- Job: close the rear of a kitchen scale's case, and come off for service.
- Datum: the panel's outer face at the height of the case's top. The whole panel plane slopes outward 12° towards the bottom; distances down are measured along it.
- Case sides: 0.6 mm sheet, inner faces 98.8 mm apart, rear edges in the panel plane.
- Holes in each side: 3.2 mm, 9 mm in from the panel plane, 7.5 and 137 mm down.
- Top cover: 0.6 mm thick, reaching the datum line.
- Bottom: the sides turn inward into sills, whose bends end 156 mm down.
- Loads: handling only. Damp cloth outside, kitchen steam inside.
- Quantity: 50,000 a year.

Nothing but handling loads this panel, so 0.6 mm bright 430 stainless is enough, and it matches a wiped case. A progressive die makes it in one piece.

Both long edges fold in as 14 mm flanges, 98.8 mm across their outsides, so they lie against the case sides. The side holes sit 9 mm in, which puts the screws well inside the flange. Sheet of 0.6 mm is too thin to hold a thread by itself. Each hole is therefore drawn into a collar, 2.3 mm bore and 0.7 mm high, for a 2.9 mm tapping screw.

The panel starts 1.2 mm down, under the cover's sheet, and ends at 156 mm, where the sill bends begin. The flanges are 148 mm long and stop before the panel does.

The part in CadQuery (millimetres):

```python
"""Back."""

from math import cos, radians
import cadquery as cq

SKIN = 0.6
CASE_W = 100
TOP_Z = 170
BACK_LEAN = 12
COVER_R = 1.2
SIDE_SCREW_IN, SIDE_SCREW_DOWN = 9, (7.5, 137)  # in from the panel's outer face, and down from the height of the case's top
BACK_FLANGE = 14
BACK_FLANGE_L = 148
BASE_T = 1.2
FOOT_H = 15
DECK = FOOT_H + BASE_T
SIDE_COLLAR = (2.3, 0.7)


def block(w, d, h, r):
    """A block from y = 0 to d and z = 0 to h, its upright edges at the far side rounded."""
    return cq.Workplane("XY").box(w, d, h, centered=(True, False, False)).edges("|Z and >Y").fillet(r)


# Origin on its outside, at the height of the top
x, top = CASE_W / 2 - 1.5 * SKIN, SKIN + COVER_R / 2
back = (
    block(2 * x + SKIN, BACK_FLANGE, BACK_FLANGE_L, 2 * SKIN)
    .cut(block(2 * x - SKIN, BACK_FLANGE - SKIN, BACK_FLANGE_L, SKIN))
    .translate((0, -BACK_FLANGE, -top - BACK_FLANGE_L))
)

sheet_h = (TOP_Z - DECK - 2 * SKIN) / cos(radians(BACK_LEAN)) - top
sheet = (
    cq.Workplane("XZ")
    .center(0, -top - sheet_h / 2)
    .rect(2 * x - 3 * SKIN, sheet_h)
    .extrude(SKIN)
)
back = back.union(sheet)

# Extruded collars for the side screws, standing inwards
d, h = SIDE_COLLAR
screws = [(-SIDE_SCREW_IN, -down) for down in SIDE_SCREW_DOWN]
for side in (-1, 1):
    collars = (
        cq.Workplane("YZ", origin=(side * (x - SKIN / 2), 0, 0))
        .pushPoints(screws)
        .circle((d + SKIN) / 2)
        .extrude(-side * h)
    )
    back = back.union(collars)
back = back.cut(cq.Workplane("YZ").pushPoints(screws).circle(d / 2).extrude(CASE_W / 2, both=True))

result = back
```
